A loose solar panel powers a table toy, and children carry it about by its edges and by its cable. This piece holds and protects the module.

Datum: centre of the module's back.

- Module: 68 × 68 mm, corners of radius 2.4 mm. The board is 1.0 mm thick; the clear resin on it is 1.8 mm high and slopes in at 45 degrees from the board's edge.
- Solder pads: two, 1.2 mm to each side of the datum, 0.4 mm proud of the back.
- Cable: two cores side by side, 2 × 1 mm together. It may be knotted; the knot measures about 4.9 × 4 × 3.8 mm.
- Neither a pull nor a push on the cable may reach the solder.
- Leave the cells, the middle 64 × 64 mm, unshaded.
- The module is fitted by hand at the factory.
- Quantity: 100,000 a year.

The resin's sloping edge gives a ledge to hold by, outside the cells. Two barbs reach 0.7 mm over it, at the middle of two opposite sides. Each sits on a U-shaped spring, 15 mm wide and 1.3 mm thick, that hangs below the floor. The U makes the spring long in a shallow tray, so the barb swings clear at an expected 7 N, to be tested.

The tray is an ABS moulding 73 mm square with a 1.1 mm floor and a rim about 1.8 mm thick. Eight small steps carry the module and centre it with 0.3 mm of room. Openings under the barbs let the mould form them without slides.

Ribs 3 mm deep stiffen the back. Across them runs a trough for the cable, shut by the module. The cable leaves through a hole of 2.2 × 1.5 mm, too small for its knot, which takes every pull. Two ribs behind the knot take every push.

CAD program (CadQuery, mm):

```python
"""Panel tray. The origin lies in the middle of the floor's back, 2 mm behind the datum, which is at z = 2; the cells face +z."""

import math
import cadquery as cq

shut_off = 3  # degrees, where steel shuts on steel
play = 0.1  # a side, round what is only laid in
rib = 1.0
module_size = 68
laminate = 1.0
tray_size, tray_corner, tray_rim, tray_height, tray_floor = 73, 4, 1.8, 3.6, 1.1
module_z = 2
tab_width, tab_slit, tab_nub, tab_shoulder, tab_top = 15, 1.6, 6.5, 1.8, 5.3
tab_root, tab_wall, tab_barb = 28, 1.3, 0.7
back_rib, channel, spine = 3, 7, 40
cable_hole = (2.2, 1.5)
knot = (4.9, 4, 3.8)


def flat_loft(first, second):
    """The solid with flat faces between two polygons."""
    sides = [(first[k - 1], first[k], second[k], second[k - 1]) for k in range(len(first))]
    faces = [
        cq.Face.makeFromWires(cq.Wire.makePolygon([cq.Vector(*p) for p in corners], close=True))
        for corners in (first, second, *sides)
    ]
    return cq.Workplane(obj=cq.Solid.makeSolid(cq.Shell.makeShell(faces)).fix())


def drafted_box(length, width, z0, z1, at=(0, 0), taper=1):
    """Length by width at z0, narrowing toward z1."""
    draw = abs(z1 - z0) * math.tan(math.radians(taper))
    return flat_loft(*[
        [(at[0] + u * (length / 2 - d), at[1] + v * (width / 2 - d), z) for u, v in ((1, 1), (-1, 1), (-1, -1), (1, -1))]
        for z, d in ((z0, 0), (z1, draw))
    ])


def around(part, count):
    """Copies of a part, evenly turned about the z axis."""
    return part.newObject([part.rotate((0, 0, 0), (0, 0, 1), k * 360 / count).val() for k in range(count)])


def rounded_square(rim=0):
    """The tray's outline, set in by the rim."""
    size = tray_size - 2 * rim
    return cq.Sketch().rect(size, size).vertices().fillet(tray_corner - rim).reset()


hook_z = module_z + laminate + tab_barb  # where a barb's lip meets the resin's shoulder
lip_y = module_size / 2 - tab_barb
arm_y = tray_size / 2 - 0.2 - tab_wall  # the inner face of a tab's upright arm
trough_z = tray_floor - back_rib
trough_end = spine / 2 - tray_floor


def barb_windows():
    """Where the mould reaches up through the tabs, under the barbs."""
    draw = (hook_z + back_rib) * math.tan(math.radians(shut_off))
    levels = [(hook_z, tab_nub / 2 + play, lip_y - play), (-back_rib, tab_nub / 2 + play + draw, lip_y - play - draw)]
    return around(flat_loft(*[[(w, y, z), (w, arm_y, z), (-w, arm_y, z), (-w, y, z)] for z, w, y in levels]), 2)


def tray_trough():
    """The inside of the spine, in which the cable lies; the module shuts it."""
    return drafted_box(channel - 2 * tray_floor, 2 * trough_end, trough_z, tray_floor, taper=-1)


def cable_notch():
    """Up through the trough's end wall; above the trough's floor it opens as the cable's hole."""
    return drafted_box(cable_hole[0], 4, trough_z + cable_hole[1], -back_rib, (0, trough_end + 1.9), -shut_off)


def tray_tab():
    """A U spring that hangs from the floor. It bends low down, so that its barb swings clear at 7 N and sinks 0.25 of the 0.7 that it has to spare."""
    t, shelf_z, lean_in, knee = tab_wall, tab_wall - back_rib, 0.05, tab_wall * math.tan(math.radians(22.5))
    spring = (
        cq.Workplane("YZ")
        .polyline([
            (tab_root, tray_floor), (tab_root, 0), (tab_root + lean_in, -back_rib), (arm_y + t - back_rib, -back_rib),
            (arm_y + t, 0), (arm_y + t - lean_in, tab_shoulder), (arm_y, tab_shoulder), (arm_y, knee),
            (arm_y + t - back_rib - knee, shelf_z), (tab_root + t + lean_in, shelf_z), (tab_root + t, tray_floor),
        ])
        .close()
        .extrude(tab_width / 2, both=True)
        .edges("|X").edges("<Z").fillet(t + 0.3)
        .edges("|X")
        .edges(cq.selectors.BoxSelector((-1, tab_root, shelf_z - 0.01), (1, arm_y, shelf_z + 0.01)))
        .fillet(0.4)
    )
    nub = (
        cq.Workplane("YZ")
        .polyline([
            (arm_y, tab_shoulder), (arm_y + t - lean_in, tab_shoulder), (arm_y + t - 3 * lean_in, tab_top),
            (lip_y + 0.85, tab_top), (lip_y, hook_z + 0.3), (lip_y, hook_z), (arm_y, hook_z),
        ])
        .close()
        .extrude(tab_nub / 2, both=True)
    )
    return spring.union(nub)


edge, pocket = tray_size / 2, module_size / 2 + 1.5 * play
tray = (
    cq.Workplane("XY")
    .placeSketch(rounded_square())
    .extrude(tray_height, taper=1)
    .faces(">Z").edges().fillet(0.7)
)
inside = (
    cq.Workplane("XY")
    .placeSketch(*[
        rounded_square(rim).moved(cq.Location(cq.Vector(0, 0, z)))
        for z, rim in ((tray_floor, tray_rim + 0.1), (tray_height + 1, tray_rim))
    ])
    .loft(ruled=True)
)
tray = tray.cut(inside)

# Eight steps that carry and centre the module
for y in (25, -25):
    tray = tray.union(around(drafted_box(7, rib + 0.2, tray_floor, module_z, (edge - 4.5, y)), 4))
    tray = tray.union(around(drafted_box(edge - 1 - pocket, rib + 0.2, module_z, tray_height - 0.9, ((edge - 1 + pocket) / 2, y)), 4))

# The two tabs, each in a gap of floor and rim
tray = (
    tray
    .cut(around(drafted_box(tab_width + 2 * tab_slit, 10, 0, tray_height, (0, tab_root + 5), -1), 2))
    .union(around(drafted_box(tab_width, 2, 0, tray_floor, (0, tab_root), 0), 2))
    .union(around(tray_tab(), 2))
    .cut(barb_windows())
)

# A cross on the back. Its spine is a trough, which the cable leaves by a hole too small for its knot
tray = tray.union(drafted_box(channel, spine, 0, -back_rib))
for y in (channel / 2, -channel / 2):
    tray = tray.union(drafted_box(tray_size - 2 * back_rib, rib + 0.1, 0, -back_rib, (0, y)))
tray = tray.cut(tray_trough()).cut(cable_notch())

# Two ribs behind the knot, so that the cable can't be pushed in either
for way in (1, -1):
    tray = tray.union(drafted_box(2, rib + 0.1, trough_z, tray_floor, (way * (cable_hole[0] / 2 + 1), trough_end - knot[1] - (rib + 0.1) / 2)))

result = tray
```
